On a servo's screw, a miniature ball bearing must be held tight against a shoulder. Your part does that from the free end.

Measured from the inner ring's outer face:

- The screw's tip is 0.985 mm in diameter before its nickel plating and 0.989 mm with it, and stands 3.1 mm out.
- The inner ring is 1.6 mm outside. The cage starts at 1.66 mm and must not be touched.
- The housing has a fixed hole of 2.4 mm round the tip, and is nylon, so it stands little heat.

The pull on your part is 6.6 N at worst, and comes and goes as the servo reverses. It turns with the screw at up to 13,850 rpm, in vibration, and must never work loose. We build 100,000 servos a year, with one in each.

A thread or a cross pin is hard to fit on a 1 mm shaft, so the collar is pressed on. Its bore is 0.96 mm, which gives 0.029 mm of grip on the plated tip.

A press fit alone could creep under a load that comes and goes. The collar is therefore brass, which solders readily, and it is 1.5 mm long, so that 1.6 mm of the tip stays free in front for a locking fillet. A low-melting solder spares the nylon, and the tight bore keeps it from running through to the bearing.

The outside is 1.8 mm: a wall of 0.42 mm, with 0.3 mm of air all round in the housing's hole. Over the last 0.25 mm a cone brings it down to 1.5 mm, so that the nose presses on the 1.6 mm inner ring only.

Free-cutting brass bar is turned, drilled and parted in one go, and the bore is reamed afterwards for the fit.

The model, in CadQuery:

```python
"""Collar, along Z from its outer end; the nose, at Z = 1.5, meets the inner ring's outer face. Pressed on until its nose clamps the inner ring to the shoulder. The fit also keeps the solder in front from the bearing."""

import cadquery as cq

BEARING_BORE = 1
BEARING_W = 1
BEARING_X = 3.2
BEARING_X0 = BEARING_X - BEARING_W / 2
TIP_PLAY = 0.015
COLLAR_D, COLLAR_X0 = 1.8, 1.2
COLLAR_GRIP, COLLAR_NOSE_D, COLLAR_NOSE_L = 0.025, 1.5, 0.25  # the grip is on the bare tip; the nickel adds 0.004
TIP_D = BEARING_BORE - TIP_PLAY
COLLAR_BORE = TIP_D - COLLAR_GRIP
COLLAR_L = BEARING_X0 - COLLAR_X0

bore = COLLAR_BORE / 2
collar = (
    cq.Workplane("XZ")
    .polyline([
        (bore, 0),
        (COLLAR_D / 2, 0),
        (COLLAR_D / 2, COLLAR_L - COLLAR_NOSE_L),
        (COLLAR_NOSE_D / 2, COLLAR_L),
        (bore, COLLAR_L),
    ])
    .close()
    .revolve(360, (0, 0, 0), (0, 1, 0))
)

result = collar
```
